- Closes the opening through which a fitter lays cables inside a robot's turret. It is opened only for cable work.
- The opening is 112 mm across, in a faced round seat of 160 mm that stands 4 mm proud of the turret's wall.
- The seat has six M6 threads, evenly spaced on a 144 mm circle.
- An O-ring of 120 mm bore and 3 mm cord lies in the seat, in a groove 2.3 mm deep.
- Foundry spray and dust outside, IP54; no pressure and no load but the ring's.
- 300 a year.

The seat already holds the O-ring, so the cover can be a flat disc with no groove or rim. I laser-cut it from DC01 sheet and powder-coat it.

A diameter of 160 mm covers the raised seat just to its edge, and leaves 4.7 mm of metal outside each screw hole. The cover must press the cord down by 0.7 mm between screws that are 72 mm apart. I take 3 mm sheet, which is 3.4 times as stiff as 2 mm and adds only about 160 g. The six 6.6 mm holes are evenly spaced, so the cover can go back on in any of six positions, either way up.

The model, in CadQuery:

```python
"""Hand hole cover."""

import cadquery as cq

CLEAR = {3: 3.4, 4: 4.5, 5: 5.5, 6: 6.6, 8: 9, 10: 11, 12: 13.5, 16: 17.5}  # clearance holes

HAND_COVER_D = 160
HAND_CIRCLE = 144
THICK_SHEET = 3

cover = (
    cq.Workplane("XY")
    .circle(HAND_COVER_D / 2)
    .extrude(THICK_SHEET)
    .faces(">Z")
    .workplane()
    .polarArray(HAND_CIRCLE / 2, 30, 360, 6)
    .hole(CLEAR[6])
)

result = cover
```
